At the free end of a long moving beam, this bracket carries a belt's idler and lets the fitter tension the belt, with at least 4 mm of take-up. From the beam's top under the idler's axis, that axis lies 39 mm up, and the idler is 10 mm wide, centred on the beam, on an M5 screw; the beam has M4 threads on its middle line, 40 and 60 mm toward the motor. The belt pulls toward the motor with 30 N a strand, and a hood over it, 40 mm clear to the left and 23 mm to the right, ends 3 mm above the beam's top, but on the left 1.5 mm below it, needs closing from below and takes an M3 screw through its right wall, 52 mm toward the motor and 21 mm up, in a slot 9 mm long along the belt; that wall is cut away round the nut of the idler's screw. Under the hood a slide runs along the beam, 16 mm above it and reaching 17.5 mm to the right, and stops 13 mm before the idler's axis; the bracket must stay clear of it. Weight here makes the beam swing; ten are built each year.

Weight decides the material. In 3 mm aluminium the bracket comes to about 70 g, where steel would be nearly three times that at the end of the beam. 5052-H32 also bends without cracking.

The foot has two slots along the belt, 10 mm long for M4 screws, which gives 5.5 mm of take-up. It spreads 61 mm wide and 85 mm long, much more than the screws need, because it also closes the hood from below.

The upright stands 20 mm beside the belt's middle and holds the idler's screw in a 5.5 mm hole. The two strands pull 60 N at 39 mm height, or 2.3 N m. The foot reaches 10 mm past the front screw, so the rear screw sees only about 70 N.

A slanted cut takes away the upright's upper corner, where nothing is fixed. The hood's M3 thread lies below that cut. The blank is laser-cut, bent once, and tapped in a jig.

The model, in FreeCAD:

```python
"""Y idler bracket. Origin: on the beam, under the idler's axis. The slots tension the belt, and the foot shuts the guard from below."""

import math
import FreeCAD as App
import Part
from FreeCAD import Vector

UP = Vector(0, 0, 1)
LEFT = Vector(-1, 0, 0)
RIGHT = Vector(1, 0, 0)
CLEAR = {3: 3.4, 4: 4.5, 5: 5.5, 6: 6.6, 8: 9, 10: 11, 12: 13.5}
TABLE_Z = 1030
T5 = dict(back=0.5, land=0.5, root=1.3, tip=0.9, floor=1.5)
BELT_PITCH = 5
SHEET_T = 1
Y_BEAM = (35, 6)
Y_BEAM_Z = TABLE_Z + 1
Y_BEAM_TOP = Y_BEAM_Z + Y_BEAM[1]
Y_GUIDE = dict(w=15, h=10, top=16, gap=4, wide=32, long=43, holes=(20, 25), m=3, deep=4, pitch=40, sink=4.5)  # miniature ball rail size 15
SLIDE_Z = Y_BEAM_TOP + Y_GUIDE["top"]
SLIDE_T = 7
Y_PAD_T = 6
Y_TEETH = 12
Y_MOTOR_Y = 395
Y_SPAN = 385
Y_PULLEY_R = Y_TEETH * BELT_PITCH / (2 * math.pi)
Y_BELT_LOW = SLIDE_Z + SLIDE_T + Y_PAD_T
Y_BELT_Z, Y_IDLER_Y = Y_BELT_LOW + T5["back"] + Y_PULLEY_R, Y_MOTOR_Y + Y_SPAN
Y_BRACKET_X, Y_BRACKET_T, IDLER_SCREW_YS = 20, 3, (720, 740)
Y_COVER_XS = (-41, Y_BRACKET_X + Y_BRACKET_T + SHEET_T)
Y_COVER_SCREWS = [(430, 1078), (728, 1058)]


def holes(points, d, depth, way=UP):
    """Plain holes; way points out of the face that they start in."""
    return [Part.makeCylinder(d / 2, depth, Vector(*p), way * -1) for p in points]


def slot(y, length, width, depth):
    """A slot along y, centred on x = 0, from z = 0 up."""
    r, c = width / 2, (length - width) / 2
    edges = [
        Part.LineSegment(Vector(r, y - c, 0), Vector(r, y + c, 0)).toShape(),
        Part.Arc(Vector(r, y + c, 0), Vector(0, y + c + r, 0), Vector(-r, y + c, 0)).toShape(),
        Part.LineSegment(Vector(-r, y + c, 0), Vector(-r, y - c, 0)).toShape(),
        Part.Arc(Vector(-r, y - c, 0), Vector(0, y - c - r, 0), Vector(r, y - c, 0)).toShape(),
    ]
    return Part.Face(Part.Wire(edges)).extrude(Vector(0, 0, depth))


t, x, z, half = Y_BRACKET_T, Y_BRACKET_X, Y_BELT_Z - Y_BEAM_TOP, 15
front, left = IDLER_SCREW_YS[0] - Y_IDLER_Y - 10, Y_COVER_XS[0] + 3

# The bend's two radii, t inside and 2 * t outside, share one centre
bend_x, bend_z = x - t, 2 * t
s = math.sqrt(0.5)
profile = Part.Wire([
    Part.LineSegment(Vector(left, front, 0), Vector(bend_x, front, 0)).toShape(),
    Part.Arc(
        Vector(bend_x, front, 0),
        Vector(bend_x + 2 * t * s, front, bend_z - 2 * t * s),
        Vector(x + t, front, bend_z),
    ).toShape(),
    Part.LineSegment(Vector(x + t, front, bend_z), Vector(x + t, front, z + half)).toShape(),
    Part.LineSegment(Vector(x + t, front, z + half), Vector(x, front, z + half)).toShape(),
    Part.LineSegment(Vector(x, front, z + half), Vector(x, front, bend_z)).toShape(),
    Part.Arc(
        Vector(x, front, bend_z),
        Vector(bend_x + t * s, front, bend_z - t * s),
        Vector(bend_x, front, t),
    ).toShape(),
    Part.LineSegment(Vector(bend_x, front, t), Vector(left, front, t)).toShape(),
    Part.LineSegment(Vector(left, front, t), Vector(left, front, 0)).toShape(),
])
bracket = Part.Face(profile).extrude(Vector(0, half - front, 0))

corner = Part.makePolygon([
    Vector(x, front, z + half),
    Vector(x, front, 18),
    Vector(x, -half, z + half),
    Vector(x, front, z + half),
])
cuts = [Part.Face(corner).extrude(Vector(t, 0, 0))]
cuts += holes([(x, 0, z)], CLEAR[5], t, LEFT)
cuts += holes([(x + t, Y_COVER_SCREWS[1][0] - Y_IDLER_Y, Y_COVER_SCREWS[1][1] - Y_BEAM_TOP)], 3, t, RIGHT)
cuts += [slot(y - Y_IDLER_Y, 10, CLEAR[4], t) for y in IDLER_SCREW_YS]
for tool in cuts:
    bracket = bracket.cut(tool)

result = bracket.removeSplitter()
Part.show(result)
```
